After a robot has cut a plant stalk, the cutter's lever must also hold it, and this piece presses the stalk on a fixed sill. It sits under a ledge on the lever, 8 mm deep along the stalk; with the lever shut, the ledge is 16.5 mm above the sill. It enters between two cheeks 34 mm apart. Stalks are up to 8 mm thick, may lie 41 to 67 mm from the lever's pivot, and carry up to 0.2 kg. The lever must always shut fully, and its servo can hold 1.47 N m without overheating. Sap and water get on it. Needed: five a year.

A rigid jaw would stop on a thick stalk and miss a thin one, so the piece itself has to be the spring. I use a block of closed-cell foam, which does not soak up sap, with 80 kPa at a quarter's squeeze. It is cut from 8 mm sheet and glued under the ledge.

Height is what makes it work. The block is 16 mm high and ends 0.5 mm above the sill, so an 8 mm stalk dents it by 7.5 mm, less than half, and the lever still shuts.

I estimate about 20 N on that stalk, still to be tested. At 67 mm from the pivot this asks 1.34 N m of the servo, under its 1.47. With friction of 0.3 at pad and sill it holds 12 N, against 2 N of weight. A thin stalk is pressed much less, so its grip is to be tested too. The length is 33 mm, which leaves 0.5 mm to each cheek.

CAD program (CadQuery, mm):

```python
"""Grip pad. The grip's spring, stuck under the lever's ledge. The thickest stalk dents it by less than half, with about 20 N, so the lever always shuts."""

import cadquery as cq

SILL_TOP = -10.5
MOUTH_FROM = -71
MOUTH_TO = -37
GRIP_PLAY = 0.5
GRIP_TOP = 6
GRIP_T = 8
GRIP_L, GRIP_LOW = MOUTH_TO - MOUTH_FROM - 2 * GRIP_PLAY, SILL_TOP + GRIP_PLAY

pad = cq.Workplane("XY").box(GRIP_L, GRIP_TOP - GRIP_LOW, GRIP_T, centered=False)

result = pad
```
